Four of these slide in the rotor of an air motor and seal against its cylinder; that makes 2,000 a year, plus spares, since they wear.

From the rotor's axis: the rotor's radius is 15 mm, and its slots are 3.1 mm wide with floors at 6.3 mm. The hardened bore is 34.1 mm in diameter, centred 2 mm off the axis, so it stands 15 to 19 mm away as the rotor turns. The rotor is 53.93 mm long and runs between end plates 54 mm apart.

Air at 6.2 bar drives the vane. Some of it has to get under the vane to push it out: it comes from a groove in one end plate whose inner end is 7.6 mm from the axis, and the bore stands 15.8 mm away at that spot. Top speed is 17,850 rpm, in oil mist.

Speed throws the vane at the bore, so it has to be light. In phenolic laminate it weighs about 1.7 g and presses with some 90 N at 17,850 rpm; steel would press with over 500 N. Laminate also runs well on hardened steel with oil.

It is 3 mm thick and 53.9 mm long. Air on the 4 mm that stands out bends it with about 3.4 MPa.

The height is 8.4 mm in the middle, which just clears the slot's floor. The back edge curves up to 6.5 mm at the ends. A straight back would reach in to 7.4 mm from the axis as it passes the groove and cover it; the curve leaves 1.7 mm open.

The strip is faced to thickness, its running edge rounded to a 1.5 mm radius, and then cut to outline.

CAD program (build123d, mm):

```python
"""Vane."""

from build123d import *

PLAY = 0.04  # slip and running fits, taken off the shaft
CYLINDER_L = 54
FRONT_GAP, REAR_GAP = 0.05, 0.02  # rotor to end plates at rest; under the air's thrust the rear bearing gives 0.02, which leaves 0.03 and 0.04
VANE_T = 3
VANE_H = 8.4
VANE_END_H = 6.5
VANE_L = CYLINDER_L - FRONT_GAP - REAR_GAP - PLAY


def vane_outline():
    """The straight edge, which runs on the bore, lies along X at y = 0."""
    with BuildSketch() as outline:
        with BuildLine():
            Polyline((0, -VANE_END_H), (0, 0), (VANE_L, 0), (VANE_L, -VANE_END_H))
            ThreePointArc((VANE_L, -VANE_END_H), (VANE_L / 2, -VANE_H), (0, -VANE_END_H))
        make_face()
    return outline.sketch


with BuildPart() as vane:
    extrude(vane_outline(), VANE_T / 2, both=True)
    fillet(vane.edges().filter_by(Axis.X).group_by(Axis.Y)[-1], VANE_T / 2 - 0.01)

result = vane.part
```
